A delivery robot looks out through a slot in its body with a round laser scanner. The slot lies higher than the frame plate below it, so the scanner has to be raised. Take the plate's top face and the scanner's axis as datum.

1. Scanner: 77 mm across, 190 g, flat base 12 mm above the plate and parallel to it.
2. Its base has four M3 threads, 6 mm deep, on a 40 mm square.
3. The plate has two M4 threads, 48 mm to the left and right of the axis.
4. The scanner is fixed to the part first. Both then go onto the plate, and the plate's screws must be reachable from above with the scanner in place.
5. Load: the scanner's weight, and jolts from door sills.
6. Indoor use; 2,000 a year.

With only 190 g to carry, thin sheet will do. The part is a low bridge of 1.5 mm steel, laser-cut and bent four times, with its top face 12 mm above the plate.

The top is 60 mm deep, and its legs stand 34 mm from the axis, outside the four scanner screws. Under it remain 10.5 mm, ample for the M3 heads. M3 × 6 screws reach 4.5 mm into the scanner, short of its 6 mm thread depth.

The feet turn outward to 56 mm. Their M4 screws at 48 mm have heads 7.6 mm across, so these begin 44.2 mm from the axis. The scanner ends at 38.5 mm, which leaves a straight way down for the driver. Both ends of the bridge are screwed down, so it does not nod like a one-sided bracket when the robot crosses a sill. Powder coat keeps the plain steel from rusting.

CAD program (CadQuery, mm):

```python
"""Lidar bracket."""

import cadquery as cq

LIDAR_RISE = 12
LIDAR_SCREWS = 20
LIDAR_FOOT_X = 48
LIDAR_BRACKET_T = 1.5
CLEAR = {3: 3.4, 4: 4.5, 5: 5.5, 6: 6.6, 8: 9}  # ISO 273, medium


def bends(body, levels):
    """The bend edges at the given heights, without the ends of the feet."""
    return body.edges("|Y").filter(
        lambda e: abs(e.Center().x) < LIDAR_FOOT_X
        and any(abs(e.Center().z - z) < 1e-3 for z in levels)
    )


t, foot, half = LIDAR_BRACKET_T, LIDAR_FOOT_X + 8, 34

# Section of a bent sheet; the inside radius is one thickness.
bracket = (
    cq.Workplane("XZ")
    .polyline([
        (-foot, 0), (-half, 0), (-half, LIDAR_RISE - t),
        (half, LIDAR_RISE - t), (half, 0), (foot, 0),
        (foot, t), (half + t, t), (half + t, LIDAR_RISE),
        (-half - t, LIDAR_RISE), (-half - t, t), (-foot, t),
    ])
    .close()
    .extrude(30, both=True)
)
bracket = bends(bracket, (0, LIDAR_RISE)).fillet(2 * t)
bracket = bends(bracket, (t, LIDAR_RISE - t)).fillet(t)

bracket = (
    bracket
    .copyWorkplane(cq.Workplane("XY", origin=(0, 0, LIDAR_RISE)))
    .rarray(2 * LIDAR_SCREWS, 2 * LIDAR_SCREWS, 2, 2)
    .hole(CLEAR[3])
    .copyWorkplane(cq.Workplane("XY", origin=(0, 0, t)))
    .rarray(2 * LIDAR_FOOT_X, 1, 2, 1)
    .hole(CLEAR[4])
)

result = bracket
```
